A hand-cranked screw sets the height of a wheeled leg. Heights are from the underside of the washer that lies beneath its thrust bearing.

- Above: washer, bearing with 12 mm bore, and a cap bored 12.1 mm, up to 31.5 mm.
- Crank head: 12.1 mm bore, from 31.9 mm up, with a 5 mm cross hole at 51.9 mm. A slot in it starts at 69.9 mm and must stay free.
- Below: a bronze nut, M16 × 2, 30 mm long, fixed in the leg. Its top face travels from 0 to −100 mm, and the screw must stop it at both ends.
- The leg's bore is 34 mm; its floor comes up to −204 mm.
- Load: 2.8 kN upward through the nut while being cranked, about 4 Nm.
- Rain and grit; 400 a year.

Everything here is round and on one axis, so the part is turned from C45 bar, 204 mm long, and zinc plated.

The M16 thread ends at a shoulder, which pushes the washer and bearing up against the cap. Over the thread's stress area of 157 mm² the load is only 18 MPa, so the nut's bearing area and a sturdy feel decide the size, not strength.

The upper journal is 11.97 mm, a running fit in the 12.1 mm cap. It ends at 61 mm, which gives 29 mm in the crank head and stays 9 mm short of its slot. A 5 mm cross hole at 51.9 mm takes a spring pin that drives it.

The thread runs down to −127 mm, then a plain tip continues to −143 mm. A second cross hole at −132.5 mm takes a pin whose upper side stands at −130 mm, exactly where the nut's lower face arrives. At the top, the nut stops on the washer.

CAD program (FreeCAD, mm):

```python
"""Spindle."""

import FreeCAD as App
import Part
from FreeCAD import Vector

POST_Z = 172
POST_L = 196
CAP_H = 12
CAP_SPIGOT_H = 8
SPINDLE_D = 16
JOURNAL_D = 11.97
JOURNAL_L = 61
SPINDLE_THREAD = 127
SPINDLE_TIP = 16
SPRING_PIN_D = 5
THRUST_H = 9
HEAD_PIN = 20
HEAD_PLAY = 0.4
LEG_UP = 60
LEG_DOWN = 40
NUT_FLANGE = 8
NUT_SPIGOT = 22
CAP_Z = POST_Z + POST_L
SHOULDER_Z = CAP_Z - CAP_SPIGOT_H - THRUST_H - 2.5
HEAD_Z = CAP_Z + CAP_H + HEAD_PLAY
NUT_Z = SHOULDER_Z - LEG_UP - NUT_FLANGE
STOP_PIN_Z = NUT_Z - NUT_SPIGOT - LEG_DOWN - SPRING_PIN_D / 2
X, Z = Vector(1, 0, 0), Vector(0, 0, 1)


def turned(*profile):
    """The solid of revolution about Z of a profile of (diameter, z) corners."""
    points = [Vector(d / 2, 0, z) for d, z in profile]
    face = Part.Face(Part.makePolygon(points + points[:1]))
    return face.revolve(Vector(0, 0, 0), Z, 360)


SPINDLE_END = -SPINDLE_THREAD - SPINDLE_TIP
SPINDLE_HOLES = (HEAD_Z + HEAD_PIN - SHOULDER_Z, STOP_PIN_Z - SHOULDER_Z)
SPINDLE_PROFILE = [(0, SPINDLE_END), (JOURNAL_D - 2, SPINDLE_END), (JOURNAL_D, SPINDLE_END + 1), (JOURNAL_D, -SPINDLE_THREAD), (SPINDLE_D - 3, -SPINDLE_THREAD),
                   (SPINDLE_D, 1.5 - SPINDLE_THREAD), (SPINDLE_D, 0), (JOURNAL_D, 0), (JOURNAL_D, JOURNAL_L - 1), (JOURNAL_D - 2, JOURNAL_L), (0, JOURNAL_L)]

spindle = turned(*SPINDLE_PROFILE)
for z in SPINDLE_HOLES:
    spindle = spindle.cut(Part.makeCylinder(SPRING_PIN_D / 2, SPINDLE_D, Vector(-SPINDLE_D / 2, 0, z), X))

result = spindle
Part.show(result)
```
